Guests may touch this figure's chest, which should feel soft and close to body warmth. Heights are from the waist seam.

- Outer form, width × depth: 196 × 131 mm at 0, 218 × 164 at 160, 214 × 130 at 240. The skin ends at 259 mm, under a removable neck piece.
- Below, it must join the pelvis's TPE skin without a visible gap.
- Inside is a foam body whose size will be made to suit. A heating mat lies on it from 70 to 200 mm, held at 40 °C. The outside should be at about 37 °C in a 22 °C room, losing some 90 W/m² through the satin dress that the figure wears.
- A shoulder stud with a 28 mm flange comes out at each side, at 240 mm, the flange's inner face 107.5 mm from the middle. Soft sleeves will be welded round them later.
- 300 a year.

Warmth settles the thickness. TPE conducts about 0.2 W/mK, so 90 W/m² through 7 mm drops 90 × 0.007 / 0.2 = 3 K, from 40 to 37 °C. Seven millimetres is also thick enough to feel soft over the foam.

The skin is poured round the finished foam and mat, in a two-part mould. That gives close contact with the mat, with no air gap to spoil the heat flow. At the waist the melt meets the pelvis's skin and fuses with it, so there is no lap or glue line.

Two 28 mm round openings, 240 mm up, lie right behind the studs' flanges, which stay free outside the skin. The mould closes on the flanges but can't reach behind them, so the foam body needs a 28 mm collar at each side, out to the flange, to keep the melt out of the opening. Only 5 mm of skin is left above each opening, a weak strip, but the welded sleeves cover it. The top is cut off level at 259 mm and left open for the neck.

CAD program (CadQuery, mm):

```python
"""Chest skin. Here z counts from the floor: the waist seam is at 1165. The front faces -y."""

import math
import cadquery as cq

DECK = 130
KNEE_Z = 640
HIP_Z = 1040
SHOULDER_X = 138
SHOULDER_Z = 1405
SOLE_T = 4
LEG = dict(tube=25, t=3, reach=26.5)
ARM = dict(t=2, reach=19.5, plate=3, flange=28, flange_t=6)
WAIST_Z = HIP_Z + LEG["tube"] / 2 + 2 * (LEG["reach"] + LEG["t"])  # the middle of the waist's joint, 53.5 below the waist seam
TRUNK_WALL = 7
LEG_ROWS = [(DECK + SOLE_T, 30, -172, 36, 2.5), (142, 34, -176, 41, 2.5), (152, 34, -158, 43, 2.5), (163, 33, -116, 42, 2.5), (178, 31, -78, 39, 2.4),
            (196, 28, -48, 34, 2.2), (218, 26, -33, 31, 2.1), (250, 25, -28, 30, 2), (310, 28, -29, 33, 2), (386, 33, -32, 42, 2), (460, 38, -35, 51, 2),
            (525, 40, -36, 53, 2), (590, 37.5, -36, 46, 2), (KNEE_Z, 37.5, -40, 39, 2.1), (705, 40, -44, 41, 2.1),
            (770, 46, -51, 48, 2), (850, 53, -58, 56, 2), (940, 59, -62, 62, 2.1), (1000, 63.5, -60, 62, 2.2)]
TRUNK = [(1000, 144.5, -76, 82, 2.9), (1050, 137, -76, 88, 2.7), (WAIST_Z, 114, -74, 74, 2.5), (1165, 98, -71, 60, 2.4), (1215, 96, -72, 58, 2.4),
         (1275, 104, -84, 64, 2.6), (1325, 109, -94, 70, 2.8), (1365, 108, -80, 72, 2.9), (1405, 107, -62, 68, 2.9), (1435, 104, -50, 59, 2.7),
         (1449, 82, -45, 51, 2.3), (1459, 50, -42, 44, 2.1), (1472, 41, -40, 41, 2), (1497, 40, -40, 40, 2)]
LEG_TOP = LEG_ROWS[-1][0]
PELVIS_SEAM = 1165
NECK_SKIN_Z = 1424
SEAT_Z = LEG_TOP + TRUNK_WALL


def row_at(rows, z):
    """The row at z, on curves that pass through the given rows and never overshoot them."""
    z = min(max(z, rows[0][0]), rows[-1][0])
    k = min(sum(r[0] <= z for r in rows), len(rows) - 1) - 1
    rate = lambda i, j: (rows[i + 1][j] - rows[i][j]) / (rows[i + 1][0] - rows[i][0])

    def slope(i, j):
        p, q = rate(max(i - 1, 0), j), rate(min(i, len(rows) - 2), j)
        return 2 * p * q / (p + q) if p * q > 0 else 0

    h = rows[k + 1][0] - rows[k][0]
    t = (z - rows[k][0]) / h
    return (z, *((1 + 2 * t) * (1 - t) ** 2 * rows[k][j] + t * (1 - t) ** 2 * h * slope(k, j) + t * t * (3 - 2 * t) * rows[k + 1][j] + t * t * (t - 1) * h * slope(k + 1, j) for j in range(1, len(rows[0]))))


def row_inside(rows, z, wall):
    """The row at z of the room that lies one wall inside the rows."""
    near = [(row_at(rows, z + wall * math.sin(a)), wall * math.cos(a)) for a in (math.pi * k / 60 for k in range(-30, 31))]
    return (z, min(r[1] - w for r, w in near), max(r[2] + w for r, w in near), min(r[3] - w for r, w in near), row_at(rows, z)[4])


def stations(rows, low, high, step):
    """Heights at even steps along the outline."""
    fine = [low + (high - low) * k / 400 for k in range(401)]
    cuts = [row_at(rows, z) for z in fine]
    run = [0]
    for a, b in zip(cuts, cuts[1:]):
        run.append(run[-1] + math.hypot((high - low) / 400, max(abs(v - u) for u, v in zip(a[1:4], b[1:4]))))
    count = max(round(run[-1] / step), 8)
    spots = [(min(sum(r <= s for r in run), 400) - 1, s) for s in (run[-1] * k / count for k in range(count + 1))]
    return [fine[i] + (high - low) / 400 * (s - run[i]) / (run[i + 1] - run[i]) for i, s in spots]


def rim_point(row, angle):
    """The point of a row's outline at an angle from +x."""
    z, half, front, back, n = row
    mid = (front + back) / 2
    c, s = math.cos(math.radians(angle)), math.sin(math.radians(angle))
    k = (abs(c) ** n + abs(s) ** n) ** (-1 / n)
    return cq.Vector(half * c * k, mid + s * k * (back - mid if s > 0 else mid - front), z)


def skinned(grid, within=0.06):
    """A smooth solid through closed rings of points, capped at both ends."""
    side = cq.Face.makeSplineApprox([[*ring, ring[0]] for ring in grid], tol=within, minDeg=3, maxDeg=3)
    rims = [e for e in side.Edges() if (e.startPoint() - e.endPoint()).Length < 1e-3]
    caps = [cq.Face.makeFromWires(cq.Wire.assembleEdges([e])) for e in rims]
    return cq.Solid.makeSolid(cq.Shell.makeShell([side, *caps]))


def lofted(rows, wall, low, high, step=4, seam=45):
    """A smooth solid through the rows, or the room one wall inside them, from low to high."""
    cuts = [row_inside(rows, z, wall) for z in stations(rows, low, high, step)]
    return skinned([[rim_point(r, seam + 5 * k) for k in range(72)] for r in cuts])


def slab(low, high):
    return cq.Workplane("XY", origin=(0, 0, low)).rect(600, 600).extrude(high - low)


def trunk_body(wall=0):
    return cq.Workplane(obj=lofted(TRUNK, wall, SEAT_Z if wall else LEG_TOP, NECK_SKIN_Z))


def shoulder_rod(d):
    reach = SHOULDER_X - seat_of(ARM)
    return cq.Workplane("YZ", origin=(-reach, 0, SHOULDER_Z)).circle(d / 2).extrude(2 * reach)


def base_of(kit):
    """From a joint's axis to the outside of the steel fork that turns on the stud."""
    return kit["reach"] + kit["t"]


def seat_of(kit):
    """From a joint's axis to the inner face of the stud's flange."""
    return base_of(kit) + kit["plate"] + kit["flange_t"]


outside = trunk_body().intersect(slab(PELVIS_SEAM, NECK_SKIN_Z))
rooms = [trunk_body(TRUNK_WALL), shoulder_rod(ARM["flange"])]

flesh = outside
for room in rooms:
    flesh = flesh.cut(room)

result = flesh
```
